Design the axle of a prosthetic knee, which turns with the thigh's head and runs in the shin through up to 125° at every step or squat. With x = 0 at mid-width, the head is 36.6 mm wide with a 12 mm bore, and has two M5 set screws that point forward at x = ±12.5; full-complement needle bearings for a 12 mm shaft lie from 20 to 30 mm on each side. At the +x end it carries a magnet holder 7.9 mm in diameter and 4 long, whose magnet stands 1 mm proud and faces a sensor board at x = 32.5. The damper loads the middle with up to 8 kN, a little damp may get in, and 4,000 axles are made a year.

Needles run directly on this shaft, so its surface must be as hard as a bearing ring. It is 100Cr6, turned and flatted soft, hardened to 60 HRC and ground to 11.99 mm. This steel rusts in damp, and the shaft has no coating, so both bearings must be packed with water-resistant, rust-inhibiting grease. Once the magnet holder is glued in, the same grease must also cover the whole shaft, ends included, as the head is open under its middle.

Each bearing takes 4 kN, centred 6.7 mm outside the head's face. That is 27 N m, or about 160 MPa in a 12 mm section.

The shaft is 58 mm long. It ends at x = ±29, which supports nearly the whole needle length and leaves room for the magnet before the board. A flat 32 mm long, 5.5 mm from the axis, gives both set screws a square seat and keeps the shaft from turning in the head. It ends at ±16, well short of the needles. An 8 × 4 mm pocket in one end takes the magnet holder with 0.1 mm for adhesive, and 0.6 mm chamfers lead the shaft into the bearings.

The model, in CadQuery:

```python
"""Main shaft, drawn along Z: its +Z end is the +x end in the knee, and its flat, at +Y, faces the rear."""

import cadquery as cq

SHAFT_D = 12
SHAFT_L = 58
SHAFT_FLAT = 5.5
HOLDER_D = 8
HOLDER_L = 4

JOURNAL_D, SHAFT_FLAT_L = SHAFT_D - 0.01, 32
END_CHAMFER = 0.6

shaft = (
    cq.Workplane("XY")
    .circle(JOURNAL_D / 2)
    .extrude(SHAFT_L / 2, both=True)
    .faces("<Z or >Z")
    .edges()
    .chamfer(END_CHAMFER)
    .faces(">Z")
    .workplane(origin=(0, 0, 0))
    .hole(HOLDER_D, HOLDER_L)
)

flat = (
    cq.Workplane("XY")
    .box(20, 10 - SHAFT_FLAT, SHAFT_FLAT_L, centered=(True, False, True))
    .translate((0, SHAFT_FLAT, 0))
)

result = shaft.cut(flat)
```
